- Fixed axle of a robot's hub-motor wheel. Positions run along the axis from the tyre's middle, outboard positive, in mm.
- Two bearings, 17 bore: -38 to -26 and 18 to 30. Total end play is 0.1, set with a 0.5 shim at the outer one.
- Lip seals, 17 bore: -46 to -40 and 32 to 38.
- Stator carrier: 20 bore, -8 to 9, with a 6 x 6 x 14 key. It passes on 18 N m.
- Brake body: 17.03 bore, -66 to -48, centred by the axle.
- Clamp: a slot 17.03 wide, -105 to -69. Its floor lies 7 below the axis; a cap presses from above, outermost at -71.
- Three 2.4 mm cores and a 3 mm cable run from the stator's inboard side into the robot.
- A jolt puts 1 kN upward on the tyre.
- 240 a year, in damp air.

Everything goes on from the ends, so the axle is stepped: 16.98 mm for bearings, seals and brake, a 24 mm collar in the middle, and 20.04 mm for the carrier's press fit. The collar stops the inner bearing on one side and the carrier on the other. The carrier's seat ends at 17.4, which leaves 0.5 mm for the shim and 0.1 mm of play.

It is turned from C45 bar, 144 mm long, and zinc plated against the damp air; the sizes of its seats hold after plating. An 8.5 mm bore from the inboard end takes the cables; they enter through an 8 x 22 mm slot in the underside, mostly in the thick collar. Left sharp, the edge where the slot meets the bore can chafe through the cables as they turn inboard, so it is rounded by 0.5 mm. The bore runs 1 mm past the slot, which makes this edge one smooth ring, and leaves 2.25 mm of steel under the keyway. The slot's outer edges are deburred by hand, as the collar's chamfer comes within 0.2 mm of them.

Two milled flats, 14 mm apart and 36 mm long, stop it turning in the clamp. This is also the weakest section: 1 kN x 71 mm on 385 mm³ gives 185 MPa, which C45 bears. The keyway lies opposite the cable slot.

The model, in CadQuery:

```python
"""Axle."""

import math
import cadquery as cq

PRESS = 0.02
WHEEL_BEARING = (17, 40, 12)
OUTER_BEARING_Z = 18
BOSS_Z = 38
AXLE_R, SHIM, END_PLAY = WHEEL_BEARING[0] / 2 - 0.01, 0.5, 0.1  # the standing inner rings slide on (g6), and a chosen shim sets the end play
AXLE_END, AXLE_FLATS, AXLE_FLAT_L, AXLE_BORE, AXLE_BORE_END = -105, 14, 36, 8.5, -2.5  # the bore runs past the cable slot
CARRIER_Z = (-8, 9)
CARRIER_BORE = 20
LEAD_SLOT = (8, 22, -14.5)  # width, length and middle of the axle's cable slot
LEAD_EDGE = 0.5  # rounds the slot's edge in the bore, where the cables turn
SMALL_KEY = (6, 6, 14, 3.5)
SHIM_Z = OUTER_BEARING_Z - END_PLAY - SHIM
SEAT_R = (CARRIER_BORE + 2 * PRESS) / 2

# The half section (r, z), with its chamfers
AXLE = [
    (AXLE_BORE / 2 + 0.5, AXLE_END),
    (AXLE_R - 1, AXLE_END), (AXLE_R, AXLE_END + 1),
    (AXLE_R, -26),
    (12 - 0.3, -26), (12, -26 + 0.3),
    (12, CARRIER_Z[0] - 0.3), (12 - 0.3, CARRIER_Z[0]),
    (SEAT_R, CARRIER_Z[0]),
    (SEAT_R, SHIM_Z - 0.5), (SEAT_R - 0.5, SHIM_Z),
    (AXLE_R, SHIM_Z),
    (AXLE_R, BOSS_Z), (AXLE_R - 1, BOSS_Z + 1),
    (0, BOSS_Z + 1),
    (0, AXLE_BORE_END + 0.3 * AXLE_BORE),
    (AXLE_BORE / 2, AXLE_BORE_END),
    (AXLE_BORE / 2, AXLE_END + 0.5),
]

axle = cq.Workplane("XZ").polyline(AXLE).close().revolve(360, (0, 0, 0), (0, 1, 0))

# Flats at the end
flats = (
    cq.Workplane("XY", origin=(0, 0, AXLE_END))
    .pushPoints([(0, side * (AXLE_FLATS / 2 + 2)) for side in (-1, 1)])
    .box(20, 4, AXLE_FLAT_L, centered=(True, True, False))
)
axle = axle.cut(flats)

# Keyway of the carrier
keyseat = (
    cq.Workplane("XZ", origin=(0, CARRIER_BORE / 2 - SMALL_KEY[3], sum(CARRIER_Z) / 2))
    .slot2D(SMALL_KEY[2], SMALL_KEY[0], 90)
    .extrude(-SMALL_KEY[1])
)
axle = axle.cut(keyseat)

# Cable slot, from the axis out to one side
cable_slot = (
    cq.Workplane("XZ", origin=(0, 0, LEAD_SLOT[2]))
    .slot2D(LEAD_SLOT[1], LEAD_SLOT[0], 90)
    .extrude(CARRIER_BORE)
)
axle = axle.cut(cable_slot)
axle = (
    axle.edges()
    .filter(lambda e: e.Center().y < -1 and math.hypot(e.Center().x, e.Center().y) < AXLE_BORE / 2 + 0.1)
    .fillet(LEAD_EDGE)
)

result = axle
```
